Inside a robot's wrist, a short shaft takes the last axis's drive from a belt pulley to a bevel gear, at up to 2 N m and about 3,100 rpm. Along its axis from the wrist centre lie the gear (10 mm bore, 3 mm key 14 mm long, from z 11 to its back at 30), a 2 mm shim, two 15 x 32 x 9 bearings at z 32 to 41 and 71 to 80, and a pulley (14 mm bore, 5 mm key 10 mm long) at z 81 to 93. Between the bearings a 19 mm lip seal at z 44 to 50 keeps the gear's grease from the belt; the housing there is 24 mm in bore, the shaft goes in from the pulley's side with the seal already fitted, and 200 are needed a year.

Every seat lies on one line and falls in size from the middle outward, so this is a turned part. I choose 42CrMo4 because the seal needs a hard, ground track.

A 19 mm collar fills the space between the bearings. It locates both inner rings and carries the seal lip, and passes the 24 mm bore with 2.5 mm to spare all round. Its gear end tapers from 17.5 to 19 mm over 2 mm, so that it opens the lip instead of cutting it as the shaft goes in.

The bearing journals are 15.01 mm js6, a light press in the inner rings, and the gear and pulley seats are 10 and 14 mm h6. The weakest place is the gear's keyway, which leaves about 8.2 mm of solid: 16 x 2,000 / (3.14 x 8.2³) = 18 MPa in torsion. The gear also overhangs its bearing. Its teeth meet the other gear's at a mean radius of 12.5 mm and at z 12.5, so they push with 2,000 / 12.5 = 160 N, 15.5 mm from the keyway's end at z 28: 32 x 160 x 15.5 / (3.14 x 8.2³) = 46 MPa in bending. Together that is √(46² + 3 x 18²) = 56 MPa, still low for this steel. The diameters therefore follow the stock gear and pulley, and not strength.

CAD program (build123d, mm):

```python
"""Cross shaft."""

from collections import namedtuple
from functools import cache
from build123d import *

WAY = {"+X": (1, 0, 0), "-X": (-1, 0, 0), "+Y": (0, 1, 0), "-Y": (0, -1, 0), "+Z": (0, 0, 1), "-Z": (0, 0, -1)}
CUT = Mode.SUBTRACT
LEAD = 0.5
Seat = namedtuple("Seat", "out level centre d depth core kind")  # kind: face, room, fit, or spigot or groove (core is left standing)


def plane(out, level=0, at=(0, 0)):
    origin = {"X": (level, *at), "Y": (at[0], level, at[1]), "Z": (*at, level)}[out[1]]
    return Plane(origin, (0, 1, 0) if out[1] == "X" else (1, 0, 0), WAY[out])


def polygon(on, points, r=0):
    """All corners are rounded by r, or a single one by a third number on its point."""
    with BuildSketch(on) as sketch:
        Polygon(*[p[:2] for p in points], align=None)
        if r:
            fillet(sketch.vertices(), r)
        for x, y, radius in [p for p in points if len(p) == 3]:
            fillet(sketch.vertices().sort_by_distance((x, y))[0], radius)
    return sketch.sketch


def turned(profile, on=Plane.XY, mode=Mode.ADD):
    """Revolves a profile of (radius, height) about the plane's normal."""
    revolve(polygon(Plane(on.origin, on.x_dir, -on.y_dir), profile), Axis(on.origin, on.z_dir), mode=mode)


KEYS = {10: (3, 1.2), 14: (5, 2), 19: (6, 2.5), 22: (6, 2.5), 36: (10, 2)}  # DIN 6885 keys by shaft: width, and height over the shaft; the 36 mm shaft has the low form


def key_top(shaft):
    return shaft / 2 + KEYS[shaft][1]


WAVE_SHAFT_D = 14
SUPPORT_OUT = 80
Pulley = namedtuple("Pulley", "teeth bore belt flanged")
PLAIN_PULLEY = Pulley(24, WAVE_SHAFT_D, 9, False)
WRIST_BELT_Y = 81
SHAFT_BEARING = (15, 32, 9)  # 6002
TRUNNION_IN = 32
TRUNNION_OUT = SUPPORT_OUT
LIP_SEAL = (19, 27, 6)  # behind the inner bearing; it keeps the gears' grease from the belt
BEVEL_BORE = 10
BEVEL_BACK = 30
LIP_SEAT = Seat("-Z", TRUNNION_IN + SHAFT_BEARING[2], (0, 0), LIP_SEAL[1], LIP_SEAL[2] + 3, 0, "fit")
SHAFT_IN, SHAFT_OUT = 12, WRIST_BELT_Y + 12
LAND = (LIP_SEAT.level + 2, TRUNNION_OUT - SHAFT_BEARING[2])  # the seal's lip runs on the collar between the bearings, which is hardened and ground, and has a lead-in for it
GEAR_SEAT_R, PULLEY_SEAT_R, SHAFT_JOURNAL_R = BEVEL_BORE / 2, PLAIN_PULLEY.bore / 2, SHAFT_BEARING[0] / 2 + 0.005
CROSS_SHAFT_PROFILE = [(GEAR_SEAT_R - LEAD, SHAFT_IN), (GEAR_SEAT_R, SHAFT_IN + LEAD), (GEAR_SEAT_R, BEVEL_BACK + LEAD), (7, BEVEL_BACK + LEAD), (SHAFT_JOURNAL_R, BEVEL_BACK + 2 * LEAD), (SHAFT_JOURNAL_R, LIP_SEAT.level),
                       (8.75, LIP_SEAT.level), (LIP_SEAL[0] / 2, LAND[0]), (LIP_SEAL[0] / 2, LAND[1]), (SHAFT_JOURNAL_R, LAND[1]), (SHAFT_JOURNAL_R, WRIST_BELT_Y - LEAD), (PULLEY_SEAT_R, WRIST_BELT_Y),
                       (PULLEY_SEAT_R, SHAFT_OUT - LEAD), (PULLEY_SEAT_R - LEAD, SHAFT_OUT)]
CROSS_KEYS = [(BEVEL_BORE, 21, 14), (PLAIN_PULLEY.bore, WRIST_BELT_Y + 6, 10)]  # shaft, middle and length of each key


def key_seat(shaft, middle, length):
    """The floor of a square key's seat."""
    with BuildSketch(plane("+X", key_top(shaft) - KEYS[shaft][0], (0, middle))) as sketch:
        SlotOverall(length, KEYS[shaft][0], rotation=90)
    return sketch.sketch


@cache
def make_cross_shaft():
    with BuildPart() as shaft:
        turned([(0, SHAFT_IN), *CROSS_SHAFT_PROFILE, (0, SHAFT_OUT)])
        for key in CROSS_KEYS:
            extrude(key_seat(*key), key[0] / 2, mode=CUT)
    return shaft.part


result = make_cross_shaft()
```
